- Keeps a robot's sleeved cable bundle down on a sheet-metal ramp, where it runs into a hanging loop.
- The bundle is up to 31 mm thick and its centre runs 16 mm above the sheet.
- The sheet is 3 mm thick and has two 5.5 mm holes, 82 mm apart, centred across the bundle. M5 screws with locking nuts go through them.
- When the arm moves, the loop can pull 100 N away from the sheet.
- Fitted after the bundle has been laid, and taken off to change it.
- Welding shop: dust and some spatter.
- Three per robot, 2,400 a year.

A bridge that goes over a bundle already in place needs two feet and no closed ring. A 16 mm wide strip of 3 mm DC01, laser-cut and folded four times, makes it without a tool of its own. It is powder-coated.

Inside, it is 33 mm wide and 32 mm high, so the 31 mm bundle passes with its centre at the right height. The ears lie flat on the sheet, with 5.5 mm holes at 82 mm.

Each ear takes 50 N of the pull. From the screw to the leg is 23 mm, so the stress is at most 50 × 23 / (16 × 3²/6) = 48 MPa, well inside what this soft sheet bears. All bends have a 3 mm inside radius.

Laser cutting leaves the strip's edges sharp, and the moving loop rubs the bundle's sleeve against those of the crown and legs, where they would fray it. So the strip's outline has a 0.5 mm radius on the bundle's side. The flat strip is given it ahead of coating, and is folded with that side toward the bundle.

The model, in OpenSCAD:

```openscad
// Saddle. The bundle runs along Y. Z = 0 is the underside of the crown, and the sheet under the ears is at Z = -32.

$fn = 96;
eps = 0.01;

SADDLE_SPAN = 82;
SADDLE_WIDE = 33;
SADDLE_HIGH = 32;
SADDLE_ROUND = 0.5;  // on the cut edges toward the bundle, made on the flat strip
SADDLE_HALF = SADDLE_WIDE / 2 - 3;
SADDLE_REACH = (SADDLE_SPAN - SADDLE_WIDE) / 2;
t = 3;

strip = 16;  // width along Y
bend = t;  // the inner radius is one thickness
leg = SADDLE_HIGH - 9;
ear = SADDLE_REACH + 2;
ear_corner = 3;
ear_hole = 5.5;
ear_hole_at = SADDLE_REACH - 6;  // from the end of the bend

ear_x = SADDLE_HALF + 3 * bend;
leg_bottom = -bend - leg;

// Across the strip, with the side toward the bundle at y = 0
module section() {
    hull() {
        translate([-strip / 2, SADDLE_ROUND])
            square([strip, t - SADDLE_ROUND]);
        for (s = [-1, 1])
            translate([s * (strip / 2 - SADDLE_ROUND), SADDLE_ROUND])
                circle(SADDLE_ROUND);
    }
}

// A straight run of strip along +X, with its underside at Z = 0
module run(length) {
    rotate([90, 0, 90])
        linear_extrude(length)
            section();
}

module upper_bend() {
    translate([SADDLE_HALF, 0, -bend])
        rotate([90, 0, 0])
            rotate_extrude(angle = 90)
                translate([bend, 0])
                    rotate(-90)
                        section();
}

module lower_bend() {
    translate([ear_x, 0, leg_bottom])
        rotate([90, 0, 0])
            rotate(180)
                rotate_extrude(angle = 90)
                    translate([bend + t, 0])
                        rotate(90)
                            section();
}

module upright() {
    translate([SADDLE_WIDE / 2, 0, leg_bottom - eps])
        linear_extrude(leg + 2 * eps)
            rotate(-90)
                section();
}

// The rounding runs on round the underside of the ear
module ear_plate() {
    translate([ear_x, 0, -SADDLE_HIGH])
        difference() {
            hull() {
                translate([-eps, 0, 0])
                    run(eps);
                for (s = [-1, 1])
                    translate([ear - ear_corner, s * (strip / 2 - ear_corner), 0])
                        rotate_extrude()
                            intersection() {
                                translate([ear_corner - strip / 2, 0])
                                    section();
                                square([ear_corner + 1, t + 1]);
                            }
            }
            translate([ear_hole_at, 0, -1])
                cylinder(d = ear_hole, h = t + 2);
        }
}

union() {
    translate([-SADDLE_HALF - eps, 0, 0])
        run(2 * (SADDLE_HALF + eps));
    for (side = [0, 1])
        mirror([side, 0, 0]) {
            upper_bend();
            upright();
            lower_bend();
            ear_plate();
        }
}
```
